Inside a robot's forearm a gear wheel at the elbow drives a reducer near the wrist. This part carries the torque between them.

Datum: the wheel's end face; distances run forward.

1. The wheel has a 55 mm bore reaching 30 mm back from that face, keyed for 6 x 6 x 18.
2. The reducer's input starts at 546 mm. Its 55 mm bore, keyed alike, is 34 mm deep.
3. Wheel and reducer each have their own bearings. The distance between them may vary by 0.7 mm, and warming adds 0.1 mm. No axial force may reach them.
4. Another shaft, 40 mm across, turns inside this one at a different speed.
5. The forearm's bore is 138 mm.
6. Torque is 24 N m continuous and 59 N m peak, reversing, at up to 1,200 rpm.

Grease-filled at both ends; 400 a year.

A tube is needed because another shaft runs inside. I turn it from drawn 42CrMo4, 60 mm outside and 44 inside, which leaves 2 mm round the inner shaft.

Each end is turned down to 54.95 mm and slides into its bore. The shoulders stand 1 mm closer together than the two faces, so the shaft floats and takes up the 0.8 mm of tolerance and warming. It is 602 mm long, with 28 mm in the wheel and about as much in the reducer. A 2 mm chamfer helps it in.

Keys carry the torque and still let the shaft slide. At peak each takes 59,000 / 27.5 = 2,150 N, about 70 MPa on its flat flank. Shear in the turned-down ends is only 3 MPa, and about 8 MPa in the thin wall under the keyways.

The keyways are 3.5 mm deep and leave 2 mm of wall. That is the thinnest place, and the reason why the bore isn't larger.

CAD program (build123d, mm):

```python
"""Outer shaft. Its z runs forward from its rear end, which lies 28 mm behind the wheel's end face; the places named _X count from the elbow's axis."""

import math
from typing import NamedTuple
from build123d import *

FORE = (1, 0, 0)
FAR = (0, 1, 0)


class Bore(NamedTuple):
    """A milled round recess with a flat floor and a lead-in; rough is the hole that is there before."""
    out: tuple
    at: tuple
    d: float
    depth: float
    rough: float = 0
    lead: float = 1


class DowelSlot(NamedTuple):
    """The milled seat of a second dowel of diameter d. It points at the first dowel, so it clocks the piece and leaves their distance free."""
    out: tuple
    first: tuple
    at: tuple
    d: float
    depth: float


class Facing(NamedTuple):
    """A machined flat: round (d) or oblong (w, h); hole is what is open in its middle."""
    out: tuple
    at: tuple
    size: tuple
    hole: float = 0


class Keyway(NamedTuple):
    """A keyway on the +x side of a shaft of diameter d, with its middle at z."""
    d: float
    z: float
    key: tuple


FOREARM_L = 1220
STOCK = 3  # machining stock on castings
LEAD = 0.5  # lead-in chamfer
PLAY = 0.05
PITCH = {3: 0.5, 4: 0.7, 5: 0.8, 6: 1, 8: 1.25, 10: 1.5, 12: 1.75, 16: 2, 20: 2.5}  # ISO 261 coarse
KEY_6 = (6, 6, 18, 3.5, 2.8)
BEARING_6202 = (15, 35, 11)
SLOT_PLAY, SLOT_TRAVEL = 0.02, 2  # what a dowel's slot is wider and longer than the dowel
SHAFT_4_X, SHAFT_5_X, SHAFT_6_X = (276, 878), (244, FOREARM_L - 38 - BEARING_6202[2]), (215, FOREARM_L - 11)
SHAFT_LEAD = 2
SEAT_L, SHAFT_4_FLOAT = 28, 1  # the outer shaft floats on its keys between wheel and reducer, which takes up 0.7 of tolerance and 0.1 of warming
SHAFT_4_L, SHAFT_5_L, SHAFT_6_L = (end - start for start, end in (SHAFT_4_X, SHAFT_5_X, SHAFT_6_X))
SHAFT_4_SHOULDER = SHAFT_4_L - SEAT_L - SHAFT_4_FLOAT
SHAFT_4 = [(22, 0, LEAD), (27.5 - PLAY / 2, 0, SHAFT_LEAD), (27.5 - PLAY / 2, SEAT_L), (30, SEAT_L), (30, SHAFT_4_SHOULDER), (27.5 - PLAY / 2, SHAFT_4_SHOULDER), (27.5 - PLAY / 2, SHAFT_4_L, SHAFT_LEAD), (22, SHAFT_4_L, LEAD)]
SHAFT_4_KEYS = [Keyway(55, SEAT_L / 2, KEY_6), Keyway(55, SHAFT_4_L - SEAT_L / 2, KEY_6)]


def end(x):
    return Plane.YZ.offset(x)


def facing(out, at):
    """The plane at a point whose z points out of the metal."""
    return Plane(at, FAR if abs(out[0]) == 1 else FORE, out)


def outline(points, chamfered=False):
    """A face through corners (u, v) or (u, v, size): the size rounds the corner, or chamfers it."""
    corners = [Vector(p[0], p[1]) for p in points]
    spans = []
    for k, p in enumerate(points):
        here = corners[k]
        back, onward = (corners[k - 1] - here).normalized(), (corners[(k + 1) % len(points)] - here).normalized()
        half = math.radians(back.get_angle(onward)) / 2
        size = p[2] if len(p) > 2 else 0
        reach = size if chamfered else size / math.tan(half)
        crown = here + (back + onward).normalized() * (size / math.sin(half) - size) if size else here
        spans.append((here + back * reach, crown, here + onward * reach))
    edges = []
    for k, (first, crown, last) in enumerate(spans):
        if first != last:
            edges.append(Edge.make_line(first, last) if chamfered else Edge.make_three_point_arc(first, crown, last))
        edges.append(Edge.make_line(last, spans[(k + 1) % len(spans)][0]))
    face = Face(Wire(edges))
    return face if face.normal_at().Z > 0 else -face


def turned(profile):
    """The half section (r, z, chamfer) of a turned piece, to be revolved about Z."""
    return Plane.XZ * outline(profile, chamfered=True)


def core_diameter(holes):
    """The drill for a hole: d less the pitch if it is tapped."""
    return round((holes.d - (holes.pitch or PITCH[holes.d])) * 20 + 0.01) / 20 if holes.thread else holes.d


def cutters(cut):
    """The metal that a machining feature takes away."""
    if isinstance(cut, Facing):
        place = facing(cut.out, cut.at)
        if len(cut.size) == 1:
            return [Solid.make_cylinder(cut.size[0] / 2, 2 * STOCK, place)]
        return [Solid.make_box(*cut.size, 2 * STOCK, place.shift_origin(place.from_local_coords((-cut.size[0] / 2, -cut.size[1] / 2, 0))))]
    if isinstance(cut, DowelSlot):
        with BuildSketch(Plane(cut.at, Vector(cut.first) - Vector(cut.at), cut.out), mode=Mode.PRIVATE) as slot:
            SlotCenterToCenter(SLOT_TRAVEL, cut.d + SLOT_PLAY)
        return [Solid.extrude(slot.sketch.face(), -cut.depth * Vector(cut.out))]
    r = cut.d / 2
    if isinstance(cut, Bore):
        mouth = [(r, -cut.lead), (r + cut.lead, 0), (r + cut.lead, 0.5)] if cut.lead else [(r, 0.5)]
        profile, places = [(0, -cut.depth), (r, -cut.depth), *mouth, (0, 0.5)], [cut.at]
    else:
        core = core_diameter(cut) / 2
        point = core / math.tan(math.radians(cut.point / 2)) if 2 * core <= 25 else 0  # larger drills are flat
        profile = [(0, -cut.depth - point), (core, -cut.depth)] + ([(core, -cut.thread), (r, -cut.thread)] if cut.thread and cut.thread < cut.depth else [(r, -cut.depth)] * bool(cut.thread))
        profile += [(r, -cut.sink[1]), (cut.sink[0] / 2, -cut.sink[1]), (cut.sink[0] / 2, 6), (0, 6)] if cut.sink else [(r, 0.5), (0, 0.5)]
        places = cut.at
    tool = Solid.revolve(turned(profile), 360, Axis.Z)
    return [facing(cut.out, at).location * tool for at in places]


def machine(cuts):
    """Cuts faces, bores and holes into the part that is being built."""
    for cut in cuts:
        add(cutters(cut), mode=Mode.SUBTRACT)


def shaft_keyways(keyways):
    """Slots with round ends, sunk into a shaft from +x."""
    with BuildPart() as slots:
        for way in keyways:
            with BuildSketch(end(way.d / 2 - way.key[3])):
                with Locations((0, way.z)):
                    SlotOverall(way.key[2], way.key[0], rotation=90)
            extrude(amount=way.key[1])
    return slots.part


profile = SHAFT_4
cuts = ()
keyways = SHAFT_4_KEYS

with BuildPart() as piece:
    revolve(turned(profile), Axis.Z)
    machine(cuts)
    if keyways:
        add(shaft_keyways(keyways), mode=Mode.SUBTRACT)

result = piece.part
```
